Two guards protect the butt of a sliding bevel's wooden stock, one on each broad face, where the tool gets knocked in a box or dropped.

What the part must do:
- Cover the full 27 mm width at the butt end and finish flush with both long edges, the end and the broad face. The long edges are reference edges, so nothing may stand out.
- Fit a stock 17 mm thick. The recess will be cut to suit the guard.
- Stay clear of the blade's slit, which ends 30.5 mm from the butt end at its deepest.
- Show no fastener, and stand damp, dust and sanding with the wood.
- Be the same part on both faces: 40,000 a year.

At 40,000 a year the best shape is one that wastes nothing: a plain rectangle, cropped to length from C260 brass strip about as wide as the undressed stock. Brass does not rust, and it can be routed and sanded together with the wood.

The finished plate is 27 × 15 × 1.8 mm. Two of them leave 13.4 mm of wood between, so the butt stays a solid block. At 15 mm long, the plate ends 15.5 mm short of the slit. It has 405 mm² of flat glue area, so epoxy holds it without pins or screws. Holes would only add a press operation and show on the face.

The blank is left a little oversize and dressed after bonding, which brings all its outer faces flush. Both sides are alike, so it cannot be fitted the wrong way up.

The model, in OpenSCAD:

```openscad
// Butt plate.

$fn = 96;

STOCK_W = 27;
PLATE_T = 1.8;
BUTT_PLATE_L = 15;

module butt_plate() {
    translate([-BUTT_PLATE_L, -STOCK_W / 2, 0])
        cube([BUTT_PLATE_L, STOCK_W, PLATE_T]);
}

butt_plate();
```
